- Provides lift in the flooded rear body of a swimming robot, ahead of an upright metal frame to which it is attached. Left and right must be the same piece.
- Datum: tail centreline at the frame's front face.
- Room ahead of the frame: 39 mm. At the frame, the shell's inside is about 75 mm out, 82 mm up and 77 mm down; it widens forward.
- Two arms run through the middle, 46 mm wide in total, with outer faces 36 mm above and below the centreline. A clip on the upper one reaches 44 mm up, and its cable 46.5 mm up at the front of the room.
- Between the arms, the round nose of a fork, 23 mm in radius, turns about an upright axis 60 mm ahead of the frame. It reaches 2 mm into the room.
- On the left, a nut 8 mm across stands on the frame 35.5 mm out and 15 mm down.
- Water to 10 m depth.
- Annual quantity: 60.

Only the fork moves relative to this block, and it stays 8 mm clear, so the block can sit close to its other neighbours. I rout it from rigid closed-cell foam, which holds its volume at 10 m, as a 39 mm slab with straight sides. The outline is taken at the frame, where the shell is narrowest, less 0.8 mm.

Each block covers one side from 0.5 mm off the middle, so two meet above and below the arms. Together they leave a window 47 mm wide, from 41 mm below the centreline to 49 mm above. The extra height at the top clears the cable and its clip.

A 10 mm slot reaches sideways from the window to the nut. It runs right through the slab, so the block can be turned round for the other side. There the slot stays empty, which costs a little foam but saves a second shape.

The part in build123d (millimetres):

```python
"""Rear yaw float, as it sits on the right: X points to the right, Y up and Z aft.

The origin is on the tail centreline at the slab's front face, 39 mm ahead of the frame.
"""

import math
from bisect import bisect
from build123d import *

HULL_Z = 104  # axis of the pressure hull
YAW_X, PITCH_X, TAIL_Z = 538, 655, 94  # tail joints
BODY = ((0, 85, 81, 2, 83, 2), (2, 92, 75, 10, 83, 2), (10, 101, 69, 20, 83, 2), (24, 111, 64, 29, 84, 2), (55, 136, 57, 44, 88, 2),
        (89, 162, 50, 57, 94, 2.1), (109, 173, 46, 63, 97, 2.1), (131, 180, 41, 69, 100, 2.2), (160, 186, 34, 76, 102, 2.2), (200, 191, 25, 82, 103, 2.2),
        (258, 198, 12, 88, 103, 2.1), (320, 203, 4, 92, 103, 2), (380, 204, 1, 93, 102, 2), (440, 203, 0, 92, 101, 2), (510, 196, 4, 88, 100, 2),
        (560, 187, 10, 83, 98, 2.1), (610, 177, 16, 76, 96, 2.2), (655, 167, 22, 70, 94, 2.5), (690, 159, 28, 65, 93, 2.8), (730, 149, 36, 59, 92, 3))
WALL = 3
SHEET = 3.04
FORK_BASE = 54
CLIP_ASIDE = 10.5
FRAME_CLIP = (-46, -15)
FLOAT_GAP = 0.8
FLOAT_CORNER = 5
YAW_FLOATS_X = (528, 559)
YAW_FLOAT_WINDOW = (47, -41, 49)
YAW_BACK = PITCH_X - FORK_BASE - YAW_X  # back of the yaw frame, behind its axis


def row(table, at):
    """The sizes of a table at any place, on curves that never overshoot its rows."""
    k = min(max(bisect([r[0] for r in table], at) - 1, 0), len(table) - 2)

    def rate(j, c):
        return (table[j + 1][c] - table[j][c]) / (table[j + 1][0] - table[j][0])

    def slope(j, c):
        if j in (0, len(table) - 1):
            return rate(min(j, len(table) - 2), c)
        before, after, u, v = rate(j - 1, c), rate(j, c), table[j][0] - table[j - 1][0], table[j + 1][0] - table[j][0]
        return 3 * (u + v) / ((2 * v + u) / before + (v + 2 * u) / after) if before * after > 0 else 0

    step = table[k + 1][0] - table[k][0]
    t = (at - table[k][0]) / step
    return [(1 + 2 * t) * (1 - t) ** 2 * table[k][c] + t * (1 - t) ** 2 * step * slope(k, c) + t * t * (3 - 2 * t) * table[k + 1][c] + t * t * (t - 1) * step * slope(k + 1, c)
            for c in range(1, len(table[0]))]


def skin_point(table, x, angle, depth=0):
    """A point so deep under the skin; angle 0 is the left flank, 90 the back."""
    top, bottom, half, mid, power = row(table, x)
    wall = [depth * math.hypot(1, b - a) for a, b in zip(row(table, x - 0.5), row(table, x + 0.5))]
    top, bottom, half = top - wall[0], bottom + wall[1], half - wall[2]
    c, s = math.cos(math.radians(angle)), math.sin(math.radians(angle))
    r = (abs(c) ** power + abs(s) ** power) ** (-1 / power)
    return Vector(x, -half * r * c, mid + (top - mid if s > 0 else mid - bottom) * r * s)


def closed_curve(points):
    return Wire([Edge.make_spline(points, periodic=True, parameters=list(range(len(points) + 1)))])


def skin_section(table, x, depth, height):
    """The section at x as a flat face: X across, Y up from that height."""
    return Face(closed_curve([(p.Y, p.Z - height) for p in (skin_point(table, x, 270 - 15 * k, depth) for k in range(24))]))


FRAME_CLIP_SCREW = (FRAME_CLIP[0] + CLIP_ASIDE, FRAME_CLIP[1])


def float_section(x, height=HULL_Z):
    return skin_section(BODY, x, WALL + FLOAT_GAP, height)


YAW_FLOAT_END = YAW_X + YAW_BACK - SHEET


def yaw_outline(x, inner, windows):
    """The right half of the rear body's section, from inner outward."""
    with BuildSketch() as outline:
        add(float_section(x, TAIL_Z))
        with Locations((inner, 0)):
            Rectangle(100, 200, align=(Align.MIN, Align.CENTER), mode=Mode.INTERSECT)
        for wide, low, high in windows:
            with Locations((0, low)):
                RectangleRounded(wide, high - low, FLOAT_CORNER, align=(Align.CENTER, Align.MIN), mode=Mode.SUBTRACT)
    return outline.sketch


with BuildPart() as foam:
    with BuildSketch():
        add(yaw_outline(YAW_FLOAT_END, 0.5, [YAW_FLOAT_WINDOW]))
        with Locations((YAW_FLOAT_WINDOW[0] / 2, FRAME_CLIP_SCREW[1])):  # for the clip's nut
            SlotCenterPoint((0, 0), (-FRAME_CLIP_SCREW[0] - YAW_FLOAT_WINDOW[0] / 2, 0), 2 * FLOAT_CORNER, mode=Mode.SUBTRACT)
    extrude(amount=YAW_FLOAT_END - YAW_FLOATS_X[1], dir=(0, 0, 1))

result = foam.part
```
